Four hidden keys hold each solar panel's frame together, so we need 800,000 a year. Each joins two hollow rails of 6061-T6 aluminium, bare inside, that meet at 90° in a mitre. It must also carry the earth bond between them for 25 years outdoors, from -40 to +85 °C.

Take as datum the corner where the outer walls of the two cavities meet. Each cavity runs from there along its rail, 8.8 mm wide and 17.4 mm high. A bead at mid-width on its floor and another on its roof leave 16.4 mm between them. A drain hole starts 56 mm along; keep clear of it.

The framing press can dent a rail's inner wall 1 mm deep over 8 mm of its height, but only beyond 16.5 mm from the datum, where a flange no longer blocks the punch.

Snow puts up to 5400 × 0.567²/2 = 868 N through the corner, square to the glass.

One outline serves the whole height, so the key is a 16.2 mm slice sawn from an extrusion. That height slides between the beads with 0.2 mm of play. The rails' own alloy avoids a galvanic couple at the earth bond.

Each 32 mm leg has four teeth on its inner side and measures 8.9 mm across them, a 0.1 mm press fit. The teeth ramp up towards the corner, so they enter easily, and their backs are square. Dents staked behind the first two teeth bear on those backs, so neither the lock nor the earth bond relies on the press fit alone. Both gaps lie beyond the flange, within the punch's reach.

The gaps are 2 mm deep, which leaves room under a 1 mm dent. A 2 mm taper on the nose's outer side guides the leg in.

Even with all 868 N at a leg's tip, the 6.9 x 16.2 mm section behind the last tooth sees 868 × 18/302 = 52 MPa, against a proof stress of about 240 MPa.

The part in build123d (millimetres):

```python
"""Corner key. Its teeth press into a rail's cavity by their ramps, and their square backs bear on the dimples."""

from build123d import *

DEPTH = 30
CAVITY_W = 8.8
LIP_T = 2.8
DIE_R = 0.4
GROOVE_H = 6.4
SHELF_T = 1.6
FLANGE_T = 1.8
BEAD_H = 0.5
CAVITY_H = DEPTH - LIP_T - GROOVE_H - SHELF_T - FLANGE_T
KEY_W = CAVITY_W + 0.1  # press fit over the teeth
KEY_LEG, KEY_H, KEY_NOSE = 32, CAVITY_H - 2 * BEAD_H - 0.2, 2
TEETH, TOOTH_PITCH, TOOTH_H, TOOTH_LAND = 4, 4.5, 2, 1.2

leg = [(KEY_LEG - 2 * KEY_NOSE, 0), (KEY_LEG, KEY_NOSE), (KEY_LEG, KEY_W - TOOTH_H)]
for tooth in range(1, TEETH + 1):
    x = KEY_LEG - tooth * TOOTH_PITCH
    leg += [(x + TOOTH_LAND, KEY_W), (x, KEY_W), (x, KEY_W - TOOTH_H)]
leg.append((x - TOOTH_PITCH + TOOTH_LAND, KEY_W))
with BuildPart() as key:
    with BuildSketch() as section:
        Polygon((0, 0), *leg, (KEY_W, KEY_W), *[(y, x) for x, y in reversed(leg)], align=None)
        fillet(section.vertices(), DIE_R)
    extrude(amount=KEY_H / 2, both=True)

result = key.part
```
